A thruster for an underwater teaching vehicle needs a housing round its propeller. It guides the water, carries the motor and fairs the flow behind the hub.

Datum: the axis and the inlet plane; distances run downstream.
- Propeller 64 mm across, blades from 13 to 27 mm. Its hub, 30 mm across, ends at 31 mm.
- The motor hangs on four arms at 90 degrees. Their end blocks are 4.4 mm wide, reach a radius of 34.5 mm and end at 11.5 mm. Each takes a radial 2.2 mm tapping screw at 7 mm. The motor must go in and out through the inlet.
- A flat 2 mm bracket lies 39 mm from the axis, with four M3 x 6 screws in a pattern of 14 mm across by 12 mm along, centred at 20 mm.
- Thrust 30 N toward the inlet; less in reverse.
- Outside radius up to 42 mm. Fresh and sea water.
- 2,000 a year.

Water leaking past the blade tips costs thrust, so the bore is held to about 33 mm radius, a gap of 1 mm. The inlet lip is rounded and the duct is 46 mm long.

Ring, struts and tail cone in one piece suit injection moulding at 2,000 a year. Polycarbonate is tough when knocked. The mould opens along the axis, with a slide at each arm for its radial screw hole; the slide on the bracket's side also forms the four bosses and their holes. The ring's wall thins from 3.9 mm near the inlet to 2.9 mm at the struts and 1.3 mm at the outlet's edge.

Four pockets, 4.6 mm wide and open to the inlet, take the arms' ends. Forward thrust pulls the arms out of them, so the screws hold it in shear, 7.5 N each. In reverse the pockets' ends help. Each screw head is sunk 1.6 mm and bears on 2 mm of wall.

A hollow cone with a 2 mm wall starts 1 mm behind the hub and closes the flow. Four thin struts carry it, 9 mm long in the flow and set between the arms. On one side, four bosses reach the bracket, with holes 4 mm across and 5 mm deep for M3 inserts.

The model, in build123d:

```python
"""Duct."""

import math
from build123d import *

DUCT_R, DUCT_L, DUCT_BAND, OUTLET_R, THROAT_R, STRUT_Z = 37, 46, 12, 35.5, 32.8, 41
TAIL_R = 14.1
TAIL_Z = 32
TAIL_TIP = 70
POD_WALL = 2
ARM_Z, ARM_END_R, ARM_END_W, ARM_SEAT, ARM_BOSS_R = 7, 34.5, 4.4, 11.5, 38.2
PAD_X, PAD_HOLES, PAD_Z = 39, (14, 12), 20  # four screws through the bracket
DOWN = (Align.CENTER, Align.CENTER, Align.MAX)
SIDES = (1, -1)


def facing(point, way, across=None):
    """The place at a point whose z points that way."""
    return Location(Plane(point, across or ((0, 1, 0) if abs(way[0]) > 0.99 else (1, 0, 0) if not way[0] else (way[1], -way[0], 0)), way))


def polar(r, angle):
    return r * math.cos(math.radians(angle)), r * math.sin(math.radians(angle))


def outline(points, plane=Plane.XZ):
    """A closed sketch through points; a third number is the radius of the arc that leads to that point."""
    with BuildSketch(plane) as sketch:
        with BuildLine():
            for a, b in zip(points, [*points[1:], points[0]]):
                RadiusArc(a[:2], b[:2], b[2]) if len(b) > 2 else Line(a[:2], b[:2])
        make_face()
    return sketch.sketch


def drill(d, depth):
    Cylinder(d / 2, depth, align=DOWN, mode=Mode.SUBTRACT)


PAD_SCREWS = [(a * PAD_HOLES[0] / 2, PAD_Z + b * PAD_HOLES[1] / 2) for a in SIDES for b in SIDES]
ARMS = (0, 90, 180, 270)
ARM_KNEE_R = ARM_END_R - 6.5
ARM_CHORD = 9
INSERT_HOLE = (4, 5)
ARM_HOLE = (2.4, 4)
ARM_RECESS = (4.6, 1.6)
PAD_BOSSES = [facing((-PAD_X, y, z), (-1, 0, 0)) for y, z in PAD_SCREWS]
ARM_SCREWS = [facing((*polar(ARM_BOSS_R, a), ARM_Z), (*polar(1, a), 0)) for a in ARMS]


def lens(chord, thick):
    """The section of a strut: its chord lies along y."""
    return [(0.3, -chord / 2), (0.3, chord / 2, -(chord**2 / (4 * (thick - 0.6)) + (thick - 0.6) / 4)), (-0.3, chord / 2),
            (-0.3, -chord / 2, -(chord**2 / (4 * (thick - 0.6)) + (thick - 0.6) / 4))]


def radial(r, z):
    """The plane across the x axis at r, with its origin at that height."""
    return Plane((r, 0, z), (0, 1, 0), (1, 0, 0))


def rib(stations, inner):
    """A rib along the duct on its +x side, through stations of z, crest radius and width."""
    return [outline([(inner, -w / 2), (r, -w / 2), (r, w / 2), (inner, w / 2)], Plane.XY.offset(z)).face() for z, r, w in stations]


def arm_end(play=0.0, start=2.5):
    """The block at an arm's end; with play, its pocket in the duct."""
    r, w = ARM_END_R + play, ARM_END_W + 2 * play
    rows = [(start, r + 0.15, w + 0.3), (ARM_SEAT, r, w)] if play else [(start, r - 0.1, w - 0.2), (ARM_Z, r, w), (ARM_SEAT, r - 0.1, w - 0.2)]
    with BuildPart(mode=Mode.PRIVATE) as part:
        loft([outline([(ARM_KNEE_R + (r0 < r) / 10, -w0 / 2), (r0, -w0 / 2), (r0, w0 / 2), (ARM_KNEE_R + (r0 < r) / 10, w0 / 2)], Plane.XY.offset(z)).face()
              for z, r0, w0 in rows], ruled=True)
    return part.part


ogive = (TAIL_R**2 + (TAIL_TIP - STRUT_Z) ** 2) / (2 * TAIL_R)
hollow_tip = STRUT_Z + math.sqrt((ogive - POD_WALL) ** 2 - (ogive - TAIL_R) ** 2)
with BuildPart() as quarter:
    loft(rib([(1, ARM_BOSS_R - 0.2, 9.6), (DUCT_BAND, ARM_BOSS_R, 10)], DUCT_R - 1.4), ruled=True)
    loft(rib([(DUCT_BAND, DUCT_R + 0.8, 3), (STRUT_Z, OUTLET_R + 0.4, 1)], DUCT_R - 2), ruled=True)
with BuildPart() as diagonal:
    loft(rib([(1.5, DUCT_R + 0.2, 5), (DUCT_BAND, DUCT_R + 0.9, 5.4), (STRUT_Z + 2, OUTLET_R + 0.4, 3)], DUCT_R - 2), ruled=True)
    extrude(outline(lens(ARM_CHORD, 2.2), radial(TAIL_R - 1, STRUT_Z)), OUTLET_R - TAIL_R, dir=(1, 0, 0))
with BuildPart() as part:
    revolve(outline([(DUCT_R, DUCT_BAND), (OUTLET_R, DUCT_L), (OUTLET_R - 1.3, DUCT_L), (THROAT_R, STRUT_Z),
                     (THROAT_R + 0.3, 9), (DUCT_R - 2.8, 0.9, -30), (DUCT_R - 0.3, 1.3, -1.3)]), Axis.Z)
    revolve(outline([(TAIL_R - 0.2, TAIL_Z), (TAIL_R, STRUT_Z), (0, TAIL_TIP, -ogive), (0, hollow_tip),
                     (TAIL_R - POD_WALL, STRUT_Z, ogive - POD_WALL), (TAIL_R - POD_WALL + 0.15, TAIL_Z)]), Axis.Z)
    with PolarLocations(0, len(ARMS)):
        add(quarter.part)
    with PolarLocations(0, len(ARMS), 45):
        add(diagonal.part)
    with Locations(*PAD_BOSSES):
        Cone(3.6, 3.4, PAD_X - DUCT_R + 3, align=DOWN)
        drill(*INSERT_HOLE)
    with PolarLocations(0, len(ARMS)):
        add(arm_end(0.1, -1), mode=Mode.SUBTRACT)
    with Locations(*ARM_SCREWS):
        drill(*ARM_HOLE)
        drill(*ARM_RECESS)

result = part.part
```
